Where a drone's leg meets its skid, a joint piece is needed. Datum: the point where the leg's upright axis crosses the skid's level axis.

- Leg: aluminium tube, 16 outside and 14 inside, straight for its lowest 20 mm. Its end is 9.5 above the datum.
- Skid: aluminium tube of 10, which runs right through and on past the joint.
- The skid has a pilot hole in its inboard side, 18 from the leg's axis, to the left as seen from outboard, for a 2.2 x 6.5 tapping screw.
- The ground is 7.5 below the datum, and this piece may touch it.
- A hard landing pushes up with 380 N.
- The same piece must serve all four corners.
- 800 a year, in wet grass and on gravel.

Two crossing tubes make an awkward shape for a mould or a mill, and 800 a year is few. Sintered PA12 builds it whole, needs no tool and takes knocks from stones.

The skid lies in a barrel 15 across with a 10.2 bore, so 2.4 of nylon keeps the metal off the ground. The barrel reaches 9 to one side and 28 to the other, where the screw needs room. Over 37 mm of length, 380 N presses on the skid with 1 MPa.

Upward, a cone widens to 16 and carries the leg's end on a shoulder at 9.5. Above it a stub, 13.8 across and 20 long, is bonded inside the tube with 0.1 all round; its tip is chamfered to start easily. A 2.4 hole passes the cross screw, which keeps the skid from sliding or turning. Both mouths of the bore are countersunk.

The model, in OpenSCAD:

```openscad
// Tee.

$fn = 96;

BOND = 0.1; // adhesive gap
SKID_D = 10;
TEE_D = 15;
TEE_SHORT = 9;
TEE_LONG = 28;
TEE_SCREW = 18;
SKID_Z = TEE_D / 2;
LEG_D = 16;
LEG_FOOT_Z = 17;
LEG_SHIN = 20;
LEG_WALL = 1;

eps = 0.01;
shoulder = LEG_FOOT_Z - SKID_Z;
stub_r = LEG_D / 2 - LEG_WALL - BOND;
tee_length = TEE_SHORT + TEE_LONG;
bore_r = SKID_D / 2 + 0.1;
sink_r = SKID_D / 2 + 0.6;
sink_depth = sink_r - bore_r;

module leg_stub() {
    rotate_extrude()
        polygon([
            [0, 0],
            [7, 0],
            [LEG_D / 2, shoulder],
            [stub_r, shoulder],
            [stub_r, shoulder + LEG_SHIN - 1],
            [stub_r - 1, shoulder + LEG_SHIN],
            [0, shoulder + LEG_SHIN]
        ]);
}

// Skid bore, countersunk at both ends
module bore() {
    rotate_extrude()
        polygon([
            [0, -eps],
            [sink_r + eps, -eps],
            [bore_r, sink_depth],
            [bore_r, tee_length - sink_depth],
            [sink_r + eps, tee_length + eps],
            [0, tee_length + eps]
        ]);
}

difference() {
    union() {
        translate([0, TEE_SHORT, 0])
            rotate([90, 0, 0])
                cylinder(d = TEE_D, h = tee_length);
        leg_stub();
        translate([0, -TEE_SCREW, 0])
            rotate([0, -90, 0])
                cylinder(r = 3, h = TEE_D / 2 + 0.1);
    }
    translate([0, -TEE_SCREW, 0])
        rotate([0, -90, 0])
            cylinder(r = 1.2, h = TEE_D);
    translate([0, TEE_SHORT, 0])
        rotate([90, 0, 0])
            bore();
}
```
